When a fuse link melts, this spring must draw its 3.3 mm copper tail 100 mm out of a tube, with at least 7 N at the start and 2 N after 73 mm, and then show a 0.5 mm thick flag held by a 4 mm rivet, parallel to the mounting plate. With the M8 anchor bolt's axis and the plate's top face as datum, the plate ends 30 mm ahead; beyond it a tongue, from 1.5 to 15 mm to one side, arches over on an 18 mm radius centred 47 mm ahead and 14.9 mm below, and ends in a stop of 5 mm radius centred 60.2 mm ahead and 4 mm above. Armed, the tail's hitch sits about 78 mm ahead and 104 mm below; it stays armed outdoors for years, and 30,000 are made annually.

Years under load in the rain call for stainless spring wire. One 2 mm wire makes anchor loop, coil, arm, eye and flag loop on a CNC former, and is then stress-relieved and preset.

Three turns at 8 mean radius fit under the arch with 0.5 to spare. With parts of the arm and leg, about 200 mm of wire works. Swung 60° on top of 10° of preload, it gives 910 N mm: 9 N at the eye, 102 out, and 1,160 MPa against 1,850. After 73 mm of draw 3.6 N is left. Wire of 1.6 would start at under 4 N.

The eye is 9 inside, so the tail passes through and back. It has nearly two turns, and its axis runs parallel to the arm. The wire runs on 56 past it, and a last small bend sets the flag parallel to the plate.

CAD program (build123d, mm):

```python
"""Spring arm, drawn as fitted, with the arm at rest on the tongue's stop. Free, after presetting, its coil turns 10 degrees less than drawn: that is the preload."""

from math import acos, asin, atan2, degrees, radians, tan
from build123d import *

PLATE_T = 2
PLATE_FRONT = 30
TONGUE_ROOT = 2
TONGUE_TIP = 5
ARCH_R, ARCH_ANGLE, ARCH_RISE, ARCH_FALL, KNEE_R = 18, 30, 4, 2, 3
WIRE_D, WIRE_BEND_R, PITCH = 2, 4, 2.2
ANCHOR_R, ANCHOR_WRAP = 5.5, 320
COIL_X, COIL_R, COIL_TURNS = 44, 8, 3
ARM_L, EYE_R, EYE_TURNS, EXTENSION_L = 96.5, 5.5, 2, 56
END_R = 3.1
END_WRAP = 280


def tongue_line():
    """The tongue's upper face from the side: up, over the coil, down and out."""
    with BuildLine() as line:
        edge = Line((PLATE_FRONT, 0), (PLATE_FRONT + TONGUE_ROOT, 0))
        for radius, angle, straight in ((KNEE_R, ARCH_ANGLE, ARCH_RISE), (ARCH_R + PLATE_T, -2 * ARCH_ANGLE, ARCH_FALL),
                                        (KNEE_R, ARCH_ANGLE, TONGUE_TIP)):
            edge = JernArc(edge @ 1, edge % 1, radius, angle)
            edge = Line(edge @ 1, edge @ 1 + edge % 1 * straight)
    return line.wire()


COIL_Z = WIRE_D / 2 - COIL_R
KNEE = tongue_line().edges().filter_by(GeomType.CIRCLE).sort_by(Axis.X)[-1].arc_center - (COIL_X, COIL_Z)
DROOP = degrees(asin((COIL_R + WIRE_D / 2 + PLATE_T + KNEE_R) / KNEE.length) - atan2(KNEE.Y, KNEE.X))
ANCHOR_NECK = degrees(acos(WIRE_BEND_R / (ANCHOR_R + WIRE_BEND_R)))
END_NECK = degrees(acos(WIRE_BEND_R / (END_R + WIRE_BEND_R)))
EYE_LEAD = degrees(atan2(WIRE_BEND_R, EYE_R))
ANCHOR_LEG = COIL_X - WIRE_BEND_R * tan(radians(ANCHOR_NECK))
SPRING_START = Rot(0, 0, ANCHOR_NECK - ANCHOR_WRAP) * Pos(0, -ANCHOR_R, WIRE_D / 2)
SPRING = [  # feed, turn about the wire, bend angle, radius, pitch
    (0, 0, ANCHOR_WRAP / 2, ANCHOR_R, 0),  # loop under the anchor bolt, in two strokes
    (0, 0, ANCHOR_WRAP / 2, ANCHOR_R, 0),
    (0, 180, ANCHOR_NECK, WIRE_BEND_R, 0),
    (ANCHOR_LEG, 90, 360 * COIL_TURNS + DROOP, COIL_R, PITCH),  # torsion coil
    (ARM_L, 90 - EYE_LEAD, 90, WIRE_BEND_R, 0),
    (0, -90, 360 * EYE_TURNS - 2 * EYE_LEAD, EYE_R, -PITCH),  # eye for the tail
    (0, -90, 90, WIRE_BEND_R, 0),
    (EXTENSION_L, -90 - EYE_LEAD, DROOP, WIRE_BEND_R, 0),  # sets the flag parallel to the plate
    (WIRE_D, 90, END_NECK, WIRE_BEND_R, 0),
    (0, 180, END_WRAP / 2, END_R, 0),  # loop under the rivet, in two strokes
    (0, 0, END_WRAP / 2, END_R, 0),
]


def spring_line():
    """The wire's centre line; it runs along the frame's x and bends toward its y."""
    frame, edges = SPRING_START, []
    for feed, turn, angle, radius, pitch in SPRING:
        if feed:
            edges.append(frame * Edge.make_line((0, 0), (feed, 0)))
        centre, rise = frame * Pos(feed, 0) * Rot(turn, 0, 0) * Pos(0, radius), pitch * angle / 360
        if pitch:
            bend = Edge.make_helix(abs(pitch), abs(rise), radius, normal=(0, 0, rise), lefthand=pitch < 0)
            bend = bend.rotate(Axis.Z, (bend @ 0).get_signed_angle(Vector(0, -1, 0), Vector(0, 0, 1)))
        else:
            bend = Edge.make_circle(radius, start_angle=-90, end_angle=angle - 90)
        edges.append(centre * bend)
        frame = centre * Pos(0, 0, rise) * Rot(0, 0, angle) * Pos(0, -radius)
    return edges


path = Wire(spring_line())
with BuildPart() as spring:
    with BuildSketch(Plane(path @ 0, z_dir=path % 0)):
        Circle(WIRE_D / 2)
    sweep(path=path)

result = spring.part
```
